- One sheet of the iron core in a small brushless outrunner; six sheets make a core, and 1,200,000 are needed a year.
- The core sits on a 4.8 mm tube.
- Around it turn twelve magnets, 2.3 mm tall, whose inner faces lie on an 11.3 mm circle.
- It carries nine coils, each of 8 turns of two 0.2 mm wires side by side, wound in from outside after the core is built up and given a 0.08 mm insulating coat.
- All sheets must line up, tooth on tooth.
- Peak torque is 4.5 mN m a motor. At 38,000 rpm the field in the iron changes at 3,800 Hz.

At over a million sheets a year, a progressive die is the natural tool, and electrical steel keeps iron losses down. At 3,800 Hz thin sheet pays: 0.2 mm would have a third of the eddy loss of 0.35 mm. I still take 0.35 mm, since six then make 2.1 mm, just inside the magnets' height; the cost is some heat.

The rim is 11 mm across, for a 0.15 mm air gap. The 4.86 mm bore leaves room for glue on the tube. Both sizes count on bare iron, so the coat must be kept off bore and rim: 0.08 mm a side would close the bore to 4.70 mm, too tight for the tube, and the air gap to 0.07 mm. Nine teeth, 0.9 mm wide, end in shoes that leave 0.8 mm slot mouths. After coating, 0.64 mm remains for a wire pair 0.4 mm wide.

A half-round notch of 0.3 mm radius in the bore lines the sheets up on a keyed mandrel. It lies behind a tooth, where the iron runs deepest, so it hardly narrows the flux path.

The model, in build123d:

```python
"""Stator lamination."""

import math
from build123d import *

TUBE_D = 4.8
STATOR_D = 11
SHEET_T = 0.35
TEETH, TOOTH_W, YOKE_D, SHOE_T, SLOT_MOUTH, SLOT_CORNER = 9, 0.9, 6.2, 0.6, 0.8, 0.18
STATOR_BORE = TUBE_D + 0.06  # room for glue
INDEX_D = 0.6


def slot_outline():
    """One winding slot between two teeth, about +x, open through the rim."""
    pitch, shoe = 180 / TEETH, STATOR_D / 2 - SHOE_T
    flank = lambda along, s: (Vector(along, -TOOTH_W / 2).rotate(Axis.Z, pitch).X, s * Vector(along, -TOOTH_W / 2).rotate(Axis.Z, pitch).Y)
    half = lambda s: [flank(YOKE_D / 2, s), flank(shoe, s), (shoe + 0.05, s * SLOT_MOUTH / 2), (STATOR_D / 2 + 0.3, s * SLOT_MOUTH / 2)]
    return half(-1) + half(1)[::-1]


with BuildPart() as part:
    with BuildSketch() as sheet:
        Circle(STATOR_D / 2)
        Circle(STATOR_BORE / 2, mode=Mode.SUBTRACT)
        with PolarLocations(0, TEETH, 180 / TEETH):
            Polygon(*slot_outline(), align=None, mode=Mode.SUBTRACT)
        fillet([v for v in sheet.vertices() if YOKE_D / 2 - 0.1 < math.hypot(v.X, v.Y) < STATOR_D / 2 - 0.1], SLOT_CORNER)
        with Locations((STATOR_BORE / 2, 0)):
            Circle(INDEX_D / 2, mode=Mode.SUBTRACT)
    extrude(amount=SHEET_T)

result = part.part
```
